A drone's spray head is a round motor shell hung on a vertical tube. This part closes the shell's top and holds it to the tube. Heights are from the shell's rim, on the common axis.

- The rim is 56 mm outside and 51 mm inside. Three M3 threads lie on a 28 mm radius, at 60°, 180° and 300° from the liquid inlet.
- A valve stands on the inlet. Its nearest face is 29 mm from the axis.
- Between the round opening and the inlet, a pocket 13 mm wide is open at the rim too, and leads down beside the motor. It ends 30 mm from the axis at its middle and 31.5 mm at its sides. The inlet's own axis is 37 mm out.
- The tube is 20 mm outside and ends 4 mm above the rim. A 3.4 mm hole crosses it 22 mm up, square to the inlet's direction.
- A 4 mm cable runs from the tube to the motor, whose top is 14 mm below the rim.
- It carries about 0.6 kg, with jolts to 3 g.
- Chemical spray falls on it and must run off.
- 4,000 a year.

The shape follows from a wide rim below and a narrow tube above: a cone 30 mm high that sheds liquid. Its foot is 53.4 mm across, which covers the shell's round opening and stays over 2 mm clear of the inlet valve. Three small lugs reach out to the screws.

The round foot alone doesn't cover the pocket beside the inlet: it leaves a gap 13 mm long and 2.3 to 5.6 mm wide between foot and valve, where spray would run in round the motor. So a flat lip reaches out there, 2.5 mm thick and 17 mm wide, which laps the rim by 2 mm on each side of the pocket. It is hollowed to a 9.5 mm radius about the inlet's axis to clear the valve's hexagon. Once the cap is screwed down, a bead of sealant closes the 1.5 mm that is left, and runs on to the rim at both ends.

The cone alone would grip only a short length of tube. I let the socket run on down inside it, so the tube is held over 26 mm, right to its end. The cone's wall is about 2.5 mm. The socket's is moulded 2.8 mm thick at its lower end and up to 3.6 mm at the neck, so the neck cools last; a slight sink there does no harm, since the bore is reamed.

Glass-filled nylon resists the spray, and at 18 N of jolt strength isn't in question. The cored socket has draft, so it is reamed to 20.1 mm for bonding. A cross bolt secures the bond, with a flat pad on each side of the cone's neck for its head and nut.

CAD program (CadQuery, mm):

```python
"""Atomizer cap. The shell's rim is at z = -188, and the inlet lies toward +x; the stem is the tube."""

import math
import cadquery as cq


def sin(degrees):
    return math.sin(math.radians(degrees))


def cos(degrees):
    return math.cos(math.radians(degrees))


def tan(degrees):
    return math.tan(math.radians(degrees))


def polar(radius, angle):
    return radius * cos(angle), radius * sin(angle)


STEM_D = 20
STEM_BOLTS = (-78, -166)
CONE_TOP = -158
SHELL_TOP = -188
SHELL_D = 56
SHELL_WALL = 2.5
SHELL_SCREWS = [polar(28, a) for a in (60, 180, 300)]
INLET_X = 37
STEM_SEAT = STEM_D + 0.1
CAP_SOCKET = 26


def pegs(points, d, z0, z1, draft):
    """Rounds of diameter d at z0 that narrow by the draft toward z1."""
    height = abs(z1 - z0)
    peg = cq.Solid.makeCone(d / 2, d / 2 - height * tan(draft), height, cq.Vector(0, 0, z0), cq.Vector(0, 0, z1 - z0))
    return cq.Workplane("XY").pushPoints(points).eachpoint(peg)


def revolved(profile):
    """A turned shape from (radius, distance along the axis)."""
    return cq.Workplane("XZ").polyline(profile).close().revolve(360, (0, 0, 0), (0, 1, 0))


CONE_R, CONE_PAD = SHELL_D / 2 - 1.3, 13.5


def cone_room():
    """The stem's socket runs on down inside the cone."""
    r, end = CONE_R - SHELL_WALL, CONE_TOP - CAP_SOCKET
    room = revolved([(0, SHELL_TOP - 1), (r, SHELL_TOP - 1), (r - 0.1, SHELL_TOP + 3), (STEM_D / 2 + 2.7, CONE_TOP - 15.5), (STEM_D / 2 + 2.5, end),
                     (STEM_D / 2 - 0.3, end), (STEM_D / 2 - 0.55, CONE_TOP + 1), (0, CONE_TOP + 1)])
    return room.edges(cq.selectors.NearestToPointSelector((0, 0, CONE_TOP - 15.5))).fillet(0.6)


r = CONE_R
cap = revolved([(0, SHELL_TOP), (r, SHELL_TOP), (r - 0.1, SHELL_TOP + 4), (13.2, CONE_TOP - 12.5), (13, CONE_TOP), (0, CONE_TOP)])
cap = cap.union(pegs(SHELL_SCREWS, 9, SHELL_TOP, SHELL_TOP + 4, 2))

# a lip covers the pocket beside the inlet; its hollow clears the valve's hexagon, and takes a bead of sealant
lip = cq.Workplane("XY", origin=(INLET_X - 10, 0, SHELL_TOP)).rect(8, 17).extrude(2.5, taper=1)
cap = cap.union(lip).cut(pegs([(INLET_X, 0)], 19, SHELL_TOP - 1, SHELL_TOP + 3, -1))

pad = (
    cq.Workplane("XY", origin=(0, 0, CONE_TOP - 15))
    .sketch()
    .rect(8, 2 * CONE_PAD + 0.2)
    .vertices()
    .fillet(1.5)
    .finalize()
    .extrude(13, taper=0.6)
)
cap = (
    cap.union(pad)
    .cut(cone_room())
    .cut(pegs(SHELL_SCREWS, 6.2, SHELL_TOP + 4, CONE_TOP, -2))
    .cut(pegs(SHELL_SCREWS, 3.4, SHELL_TOP + 5, SHELL_TOP - 1, 1))
)

stem_seat = cq.Workplane("XY", origin=(0, 0, CONE_TOP + 1)).circle(STEM_SEAT / 2).extrude(-(CAP_SOCKET + 2))
stem_bore = cq.Workplane("XZ", origin=(0, 0, STEM_BOLTS[1])).circle(3.4 / 2).extrude(CONE_PAD + 1, both=True)

result = cap.cut(stem_seat).cut(stem_bore)
```
